- Cools five insulated power devices on a mains board; air flows along y, 5 l/s or more through the unit.
- Datum: board's top z 0, device mounting face x 0, y from the row's middle.
- Devices, on the +x side, M3 screws at z 16, tops z 19.3: y -22 (15 W), -5 (8 W), 6 (3.5 W), 17 and 28 (2.7 W each). The row spans y ±33.1.
- Live pads lie near the face's foot; the sink is earthed, so keep 2.5 mm.
- Board holes for M3 from below: x -8.75, y -14 and 20.
- Temperature probe, 2.4 x 7, between the two hottest devices.
- Eight thin leads must pass along the top.
- Room: z 32.2; x -15.2, or -11.9 above z 24.4, where the cover's lip comes down before it slides 3 outward; y -40 to 35, where a board screw's head begins. A card stands at x 15.8 to 17, y -12 to 22, top z 25.5; keep 4 clear of its near face.
- 200,000 a year.

The section is constant along the air's path, so it is extruded in 6063-T6, sawn to 67, then drilled and tapped. That length just covers the row.

A 4 mm plate carries the devices. Nine fins, 1 thick and mostly at a pitch of 2.6, reach left. Above the devices five also reach right: three to x 11.3, which keeps 4.5 from the card, and two over its top to x 17. At z 16 the fins open to a gap of 3.4, so the tapped holes run out freely.

The devices give 15 + 8 + 3.5 + 2 x 2.7 = 32 W. I estimate 1 K/W, so about 32 K above the air, to be tested.

A 4.5 thick foot takes the board screws. The plate's lower corner is undercut 2.5 x 2.5 to keep earthed metal away from the live pads. A channel 6 wide on top holds the leads, and the probe's 2.5 hole starts in its floor.

CAD program (CadQuery, mm):

```python
"""Heat sink."""

import cadquery as cq

M3 = 3
SINK_X, SINK_Y, SINK_L, SINK_PLATE, SINK_FOOT, UNDERCUT = -17.5, 92, 67, 4, 4.5, 2.5
DEVICE_HOLE_Z = 16
FIN_T, FIN_PITCH, SCREW_GAP = 1, 2.6, 4.4
FIN_ZS = [DEVICE_HOLE_Z + side * (SCREW_GAP / 2 + k * FIN_PITCH) for side, ks in ((-1, (2, 1, 0)), (1, range(6))) for k in ks]
FIN_LEFT, FIN_RIGHT = [13.5] * 6 + [11.3] * 3, [0] * 4 + [11.3] * 3 + [17] * 2  # they clear the cover's lip, the devices and the control card
CHANNEL_W, CHANNEL_Z = 6, FIN_ZS[-2] + FIN_T / 2
SINK_SCREWS = [(SINK_X - (SINK_PLATE + FIN_LEFT[0]) / 2, y) for y in (78, 112)]
PROBE_Y, PROBE_HOLE, PROBE_L = 81.5, 2.5, 8  # between the two hottest devices
DEVICE_YS = {"D1": 70, "Q1": 87, "D2": 98, "Q2": 109, "Q3": 120}


def bar(x, z, width, height):
    """A bar along the whole sink, with its low corner at (x, z)."""
    return cq.Workplane("XZ").moveTo(x, z).rect(width, height, centered=False).extrude(SINK_L / 2, both=True)


def sink_body():
    """The devices bolt to x = 0; their screws run out between two fins. The thin leads lie in the channel on top."""
    body = (
        bar(-SINK_PLATE, 0, SINK_PLATE, CHANNEL_Z)
        .union(bar(-FIN_LEFT[0], 0, FIN_LEFT[0], SINK_FOOT))
        .cut(bar(-UNDERCUT, 0, UNDERCUT, UNDERCUT))  # creepage from the earthed foot to the devices' pads
    )
    for z, left, right in zip(FIN_ZS, FIN_LEFT, FIN_RIGHT):
        body = body.union(bar(-left, z - FIN_T / 2, left + right, FIN_T))
    return (
        body.union(bar(-CHANNEL_W - FIN_T, CHANNEL_Z, CHANNEL_W + 2 * FIN_T, FIN_PITCH))
        .cut(bar(-CHANNEL_W, CHANNEL_Z, CHANNEL_W, FIN_PITCH))
        .edges("|Y")
        .fillet(0.4)
    )


device_holes = (
    cq.Workplane("YZ")
    .pushPoints([(y - SINK_Y, DEVICE_HOLE_Z) for y in DEVICE_YS.values()])
    .circle(M3 / 2)
    .extrude(-SINK_PLATE)
)
screw_holes = (
    cq.Workplane("XY")
    .pushPoints([(x - SINK_X, y - SINK_Y) for x, y in SINK_SCREWS])
    .circle(M3 / 2)
    .extrude(SINK_FOOT)
)
probe_hole = (
    cq.Workplane("XY", origin=(-SINK_PLATE / 2, PROBE_Y - SINK_Y, CHANNEL_Z))
    .circle(PROBE_HOLE / 2)
    .extrude(-PROBE_L)
)

result = sink_body().cut(device_holes).cut(screw_holes).cut(probe_hole)
```
